In a 690 V busway with an 8 kV impulse rating, an M5 steel screw clamps the two moulded halves of a support together. It passes midway between two conductors, whose flat faces are 8 mm from its axis and reach 25 mm to either side of the plane where the halves meet. That split is a thin air path from copper to screw, and this part has to close it. The moulding can take a bore of up to 9 mm round the screw, and the screw's head and nut seat 35 mm either side of the split. The clamping force goes through the moulding, the surroundings reach about 80 C, and 8,000 are needed a year.

Copper to screw is only 8 - 2.5 = 5.5 mm, too little for 8 kV if the way is open along the split. A tube round the screw closes that way, and a spark must then go round its end.

I make it 50 mm long, as high as the conductors, so the detour is about 25 mm up or down from the split. The bore for it goes 25.3 mm deep into each half and ends there in a floor, well short of the head and nut seats. The two floors keep the tube across the split and leave it 50.6 - 50 = 0.6 mm of end play, so it takes none of the clamping force. A longer tube would hold the halves apart, so it is cut to 50 ± 0.3 mm.

The outside is 8 mm, within the 9 mm that the moulding allows. A 1 mm wall leaves a 6 mm bore, which clears the M5 screw by 0.5 mm all round, so it drops in without care. Glass-epoxy laminate, G10, keeps its strength and insulation at 80 C and is sold as tube, so the only work is a saw cut at each end.

The model, in OpenSCAD:

```openscad
// Tie tube. Insulates a tie screw where it passes between two bars.

$fn = 96;

TUBE_D = 8;
TUBE_WALL = 1;
TUBE_LENGTH = 50;

eps = 0.01;

difference() {
    cylinder(d = TUBE_D, h = TUBE_LENGTH, center = true);
    cylinder(r = TUBE_D / 2 - TUBE_WALL, h = TUBE_LENGTH + 2 * eps, center = true);
}
```
